The driven wheel of a small solar car doubles as the hub of a windmill in the same building kit. A child fits and removes it by hand. Datum: the shoulder at the root of the axle's peg, with the wheel outboard of it.

- Peg: 3.3 mm diameter, 3.2 mm long, with a key 1.0 mm wide reaching 2.05 mm from the axis and three crush ribs 3.5 mm across.
- Rolling radius 9.0 mm, on smooth floors; the car weighs up to 25 g.
- Torque up to 0.35 mN m.
- A disc 9.6 mm across turns with the axle from 2.85 mm inboard.
- Three blades plug in from inboard, on 1.6 mm pins 5.6 mm from the axis. Each leaves through the rim 13 degrees further round, anticlockwise seen from outside, and needs 2.4 x 0.7 mm there.
- Two per car, 400,000 a year.

A solid disc this thick would sink as it cools and waste the car's small mass allowance. The wheel is a hollow ABS moulding instead: a dished face, a rim 1.15 mm thick and 4 mm wide, and three ribs from rim to hub.

The hub is 6.2 mm across and ends at the peg's shoulder. Its 3.3 mm bore is 3.3 mm deep, so the shoulder seats before the peg bottoms. The keyway is 1.1 mm wide and leaves 0.95 mm of hub outside it.

Three 1.6 mm pins stand on the web for the blades, and notches nominally 2.5 mm wide and 0.7 mm deep in the rim's back edge let them out. Draft narrows each notch to 2.44 mm at its floor; a nominal 2.4 mm would leave 2.34 mm there, 0.06 mm less than a blade needs. Three lugs, each 57 degrees long, reach 2 mm further inboard; the notches lie in the gaps between them. Three 3.3 mm holes pierce the web.

The mould is gated in the middle of the hub cap, so the tread carries no scar.

CAD program (CadQuery, mm):

```python
"""Rear wheel. The axis is z, which points outboard from the rim's outer face at z = 0; the peg's shoulder, the brief's datum, is at z = -4.4. PEG_Y and REAR_Y are the distances of shoulder and face from the car's middle."""

from math import atan2, cos, radians, sin, tan
import cadquery as cq

WALL = 1.2
RIB = 1.15
DRAFT = 1.0
LEAD, ROOT = 0.3, 0.3  # lead-in chamfers, radii in inside corners
REAR_R = 9.0
PEG_D, PEG_L, PEG_Y = 3.3, 3.2, 20.1
KEY_W = 1.0
KEY_H = 0.4
REAR_Y = 24.5
REAR_W = 4.0
REAR_LUG_H = 2.0
REAR_LUG_ANGLE = 57
REAR_HUB_D = 6.2
REAR_DISH = (4.5, 6.6, 1.3, 0.3)  # dome radius, outer radius of the dish, its depth, the dome's rise
REAR_HOLE_D, REAR_HOLE_R, REAR_NOTCH = 3.3, 5.7, (81, 2.5, 0.7)  # notch: angle, width before draft, depth
BLADE_PIN_D, BLADE_PIN_R, BLADE_PIN_ANGLE = 1.6, 5.6, 68  # the windmill's blades plug on these
TREAD_EDGE = 0.8


def prism(x, y, z):
    """A block over the spans x and y that narrows from z[0] up to z[1]."""
    return (
        cq.Workplane("XY", origin=(sum(x) / 2, sum(y) / 2, z[0]))
        .rect(x[1] - x[0], y[1] - y[0])
        .extrude(z[1] - z[0], taper=DRAFT)
    )


def post(r, angle, d, z):
    """A round post or core pin, at radius r and an angle, that narrows from z[0] down to z[1]."""
    height = z[0] - z[1]
    foot = cq.Vector(r * cos(radians(angle)), r * sin(radians(angle)), z[0])
    return cq.Solid.makeCone(d / 2, d / 2 - height * tan(radians(DRAFT)), height, foot, cq.Vector(0, 0, -1))


def span(half, middle=0.0):
    return middle - half, middle + half


def wheel(radius, width, dish, hub_d, hub_end, bore, floor, lug):
    """A dished wheel with a domed hub cap, hollow from behind."""
    dome_r, dish_r, depth, rise = dish
    lean = tan(radians(DRAFT))
    # the dome's arc is level at the axis
    half = atan2(rise + depth, dome_r)
    dome = dome_r / sin(2 * half)

    def circles(z, inner, outer):
        return lambda e: e.geomType() == "CIRCLE" and abs(e.Center().z - z) < 1e-5 and inner < e.radius() < outer

    return (
        cq.Workplane("XZ")
        .moveTo(0, rise)
        .threePointArc((dome * sin(half), rise - dome * (1 - cos(half))), (dome_r, -depth))
        .lineTo(dome_r + 0.2, -depth)
        .lineTo(dish_r, 0)
        .lineTo(radius - lean * width, 0)
        .lineTo(radius, -width)
        .lineTo(radius - lean * lug, -width - lug)
        .lineTo(radius - RIB + lean * lug, -width - lug)
        .lineTo(radius - RIB - lean * width, -WALL)
        .lineTo(dome_r + 0.6, -depth - WALL)
        .lineTo(hub_d / 2 + lean * width, -depth - WALL)
        .lineTo(hub_d / 2, -hub_end)
        .lineTo(bore / 2 + LEAD / 2, -hub_end)
        .lineTo(bore / 2, LEAD - hub_end)
        .lineTo(bore / 2, -floor)
        .lineTo(0, -floor)
        .close()
        .revolve(360, (0, 0), (0, 1))
        .edges().filter(circles(0, dome_r, radius)).fillet(TREAD_EDGE)
        .edges().filter(circles(-WALL, dome_r, radius)).fillet(ROOT)
        .edges().filter(circles(-depth - WALL, bore / 2, dome_r)).fillet(ROOT)
    )


hub_end, hub_d = REAR_Y - PEG_Y, REAR_HUB_D
body = wheel(REAR_R, REAR_W, REAR_DISH, hub_d, hub_end, PEG_D, hub_end - PEG_L - 0.1, REAR_LUG_H)

# the gaps between the three lugs
half = radians(60 - REAR_LUG_ANGLE / 2)
gap = (
    cq.Workplane("XY", origin=(0, 0, -REAR_W))
    .polyline([
        (6 * cos(half), -6 * sin(half)),
        (12 * cos(half), -12 * sin(half)),
        (12 * cos(half), 12 * sin(half)),
        (6 * cos(half), 6 * sin(half)),
    ])
    .close()
    .extrude(-REAR_LUG_H - 1)
)
for a in (0, 120, 240):
    body = body.cut(gap.rotate((0, 0, 0), (0, 0, 1), a + 60))

rib = (
    cq.Workplane("XZ")
    .polyline([
        (hub_d / 2 - 0.4, -WALL),
        (hub_d / 2 - 0.4, -hub_end),
        (REAR_R - 0.5, -hub_end),
        (REAR_R - 0.5, -0.8),
        (REAR_DISH[0], -REAR_DISH[2] - 0.5),
    ])
    .close()
    .extrude(RIB / 2, both=True)
)
for a in (0, 120, 240):
    body = body.union(rib.rotate((0, 0, 0), (0, 0, 1), a))
    body = body.union(
        cq.Workplane(obj=post(BLADE_PIN_R, a + BLADE_PIN_ANGLE, BLADE_PIN_D, (-REAR_DISH[2] - 0.1, -hub_end - 0.5)))
    )

keyway = prism((1, PEG_D / 2 + KEY_H + 0.1), span(KEY_W / 2 + 0.05), (-hub_end - 0.1, PEG_L - 0.4 - hub_end))
body = body.cut(keyway)

# The windmill's blades pass through the rim at the notches.
notch_angle, notch_width, notch_depth = REAR_NOTCH
notch = prism((REAR_R - RIB - 0.3, REAR_R + 1), span(notch_width / 2), (-REAR_W - 1, notch_depth - REAR_W))
for a in (0, 120, 240):
    body = body.cut(cq.Workplane(obj=post(REAR_HOLE_R, a + REAR_LUG_ANGLE / 2, REAR_HOLE_D, (1, -3.2))))
    body = body.cut(notch.rotate((0, 0, 0), (0, 0, 1), a + notch_angle))

result = body
```
